- Job: shear the burr off the lower end of a freshly cut steel gear on a hobbing machine. The gear turns; this part stands still.
- Datum: the gear's axis, and the underside of its teeth as height 0.
- Gear: tip circle 56 mm, root circle 47 mm. The edge must reach just inside the root circle and pass about 0.1 mm under the teeth.
- The gear sits on a round shoulder 44 mm across, which must not be touched.
- Carrier: a boss 14 mm across with an M6 thread, its axis 51.1 mm from the gear's axis, its top at -6.1 mm.
- Loader jaws pass above at +7 mm; nothing may stand higher, the screw's head included.
- Dry steel chips and dust.
- The edge wears and should be quick to renew.
- 60 a year.

A round cutter gives many edges in one: when a stretch of rim is blunt, I loosen the screw and turn the disc a little. At 56 mm diameter its rim comes to 51.1 − 28 = 23.1 mm from the gear's axis. That is 0.4 mm inside the root circle and 1.1 mm clear of the shoulder, so the diameter has little freedom.

The boss lies 6.1 mm below the teeth, so 6 mm of thickness leaves the 0.1 mm gap. From the top face the rim tapers to 46 mm below, which makes an edge of about 50°: sharp, but well backed. A plain 6.6 mm hole takes the M6 screw, whose 6 mm head stays 1.1 mm under the jaws.

O1 tool steel hardens well at this thickness. The disc is turned, hardened, then ground on its top face, which also sharpens the rim.

The model, in CadQuery:

```python
"""Deburring disc, drawn round its own axis; z is the height above the floor, and the underside of the gear's teeth lies at 1125."""

import cadquery as cq


def span(half, middle=0):
    return middle - half, middle + half


WORK_Z = (1125, 1170)
DISC_D = 56
DISC_Z = span(3, WORK_Z[0] - 3.1)

# An outline of (radius, z), revolved about z
result = (
    cq.Workplane("XZ")
    .polyline([(3.3, DISC_Z[0]), (DISC_D / 2 - 5, DISC_Z[0]), (DISC_D / 2, DISC_Z[1]), (3.3, DISC_Z[1])])
    .close()
    .revolve(360, (0, 0, 0), (0, 1, 0))
)
```
